At the top of a printer's mast a toothed belt turns back over an idler pulley. The axle asked for here carries the idler and is also what tightens the belt.

- The idler's hub is bought: bore 10.1 mm, 24 mm long. It sits between two cheeks.
- Cheeks: 10 mm thick, their middles 17 mm to either side of the idler's middle. Each has an upright slot to suit the axle.
- One M5 screw comes down through the top of each cheek, in the cheek's middle plane, into the slot. Turning the two screws must raise the axle by up to 12 mm and hold it there.
- The axle doesn't rotate.
- Each of the two belt strands pulls down with up to 510 N.
- Nothing should stick out past the cheeks.
- Indoor use; 300 pieces a year.

The hub's bore calls for a 10 mm axle. I check it for bending between the two screws, 34 mm apart, with both strands' 1020 N taken at the middle: 1020 x 34 / 4 = 8,670 N mm over 98 mm³ gives 88 MPa. Stainless 303 carries that well, doesn't rust in the slots and threads cleanly.

The axle itself is the nut. Two M5 threads run across it, 17 mm to either side of the middle, so each screw draws its end straight up the slot and holds it. No yoke or loose nut is needed. The holes weaken the bar only at the supports, where the bending moment is nil.

At 44 mm long it ends flush with the cheeks' outer faces. Drawn bar already has the diameter, so it is only cut, faced, given 0.5 mm chamfers and tapped.

The part in FreeCAD (millimetres):

```python
"""Idler axle."""

import FreeCAD as App
import Part
from FreeCAD import Vector

X = Vector(1, 0, 0)
BOTH = (-1, 1)
CHEEK_T = 10
CHEEK_Y = 17
AXLE_D = 10
AXLE_L = 2 * CHEEK_Y + CHEEK_T

p = Part.makeCylinder(AXLE_D / 2, AXLE_L, Vector(0, 0, -AXLE_L / 2))
p = p.makeChamfer(0.5, [e for e in p.Edges if isinstance(e.Curve, Part.Circle)])
holes = [
    Part.makeCylinder(5 / 2, 2 * AXLE_D, Vector(-AXLE_D, 0, s * CHEEK_Y), X)  # M5
    for s in BOTH
]
p = p.cut(holes)

result = p
Part.show(result)
```
